High-purity gas lines on a panel are joined by metal gaskets squeezed between two tubular ends. This part is such an end, welded to a tee.

- Datum: the gasket's face.
- Gasket: a flat steel ring, 19.8 mm outside, 11.2 mm inside and 0.7 mm thick. The seal line is a circle 14.5 mm in diameter.
- Nut: slips on from the tee's side before welding, and pushes this part at the gasket. It has a 15.5 mm bore and is 21.7 mm long.
- The opposite nut closes over this part's front with a 20.4 mm bore.
- Tee: a stub of 12.7 × 0.9 mm, for an orbital butt weld. The weld must stay clear of the nut.
- Leakage: 1 × 10⁻⁸ mbar l/s of helium at most.
- Bore: Ra 0.3 µm, with no pockets that hold gas.
- Pressure: 10 bar, proof 15 bar.
- 240 a year.

Helium-tight metal sealing needs high pressure on a narrow line, so the front carries a rounded bead of 1 mm radius on the 14.5 mm circle, standing 0.4 mm proud. Only the bead meets the gasket. It is cut last, so that nothing touches it afterwards.

A 20.1 mm collar takes the nut's push and fits the opposite nut's 20.4 mm bore. Behind it a 15.2 mm neck centres the nut.

The part is 37 mm long. With the nut against the collar, 10.5 mm of bare 12.7 mm tube is left between nut and weld.

The bore is 10.2 mm, but over the last 6 mm it opens to 10.9 mm. That gives the weld 0.9 mm of wall on both sides, so both edges melt alike. A short cone joins the two bores, so no square step holds gas.

I turn it from 316L bar, which welds to the tee. The bore's Ra 0.3 µm has still to be measured.

CAD program (build123d, mm):

```python
"""Large gland."""

import math
from types import SimpleNamespace as Sizes
from build123d import *

DRILL_POINT = 0.3  # height of a 118 degree point, in diameters
LARGE_TUBE = Sizes(d=12.7, wall=0.9, bend=38)  # 1/2 x 0.035 inch
BEAD = 0.4
BEAD_R = 1
GLAND_HEAD = 3.3
GLAND_COLLAR = 4.8
GLAND_NECK = 12
LARGE_SEAL = Sizes(name="face seal 1/2", tube=LARGE_TUBE, thread=Sizes(d=22.23, p=1.814), bore=10.2, bead=14.5, head=18.8, collar=20.1, core=20.4, neck=15.2, nose=19.4,
                   male=19, relief=3, male_af=23.81, male_hexagon=7.5, female=14.2, af=27, nut=22.4, back_bore=15.5, gasket=(19.8, 11.2),
                   gland=37, port_gland=30, block=18, run=22.5)
WELD_END = 6


def barrel(d, z0, z1, mode=Mode.ADD):
    with Locations((0, 0, (z0 + z1) / 2)):
        Cylinder(d / 2, abs(z1 - z0), mode=mode)


def taper(d0, z0, d1, z1, mode=Mode.ADD):
    (low, d_low), (high, d_high) = sorted([(z0, d0), (z1, d1)])
    with Locations((0, 0, (low + high) / 2)):
        Cone(d_low / 2, d_high / 2, high - low, mode=mode)


def bore(d, z0, z1):
    barrel(d, z0, z1, Mode.SUBTRACT)


def drill(d, mouth, floor):
    """A blind hole with the drill's point."""
    bore(d, mouth, floor)
    taper(d, floor, 0, floor + math.copysign(DRILL_POINT * d, floor - mouth), Mode.SUBTRACT)


def bead(seal):
    with Locations((0, 0, -BEAD_R)):
        Torus(seal.bead / 2, BEAD_R)


def weld_end(seal, end):
    """Opens a fitting's end to the tube's wall, for the orbital weld."""
    if seal.bore < seal.tube.d - 2 * seal.tube.wall:
        drill(seal.tube.d - 2 * seal.tube.wall, end, end - math.copysign(WELD_END, end))


seal = LARGE_SEAL
length = LARGE_SEAL.gland

with BuildPart() as piece:
    barrel(seal.tube.d, -length, -GLAND_NECK)
    barrel(seal.neck, -GLAND_NECK, -GLAND_COLLAR)
    barrel(seal.collar, -GLAND_COLLAR, -GLAND_HEAD)
    barrel(seal.head, -GLAND_HEAD, -BEAD)
    bead(seal)
    bore(seal.bore, -length, 0)
    weld_end(seal, -length)

result = piece.part
```
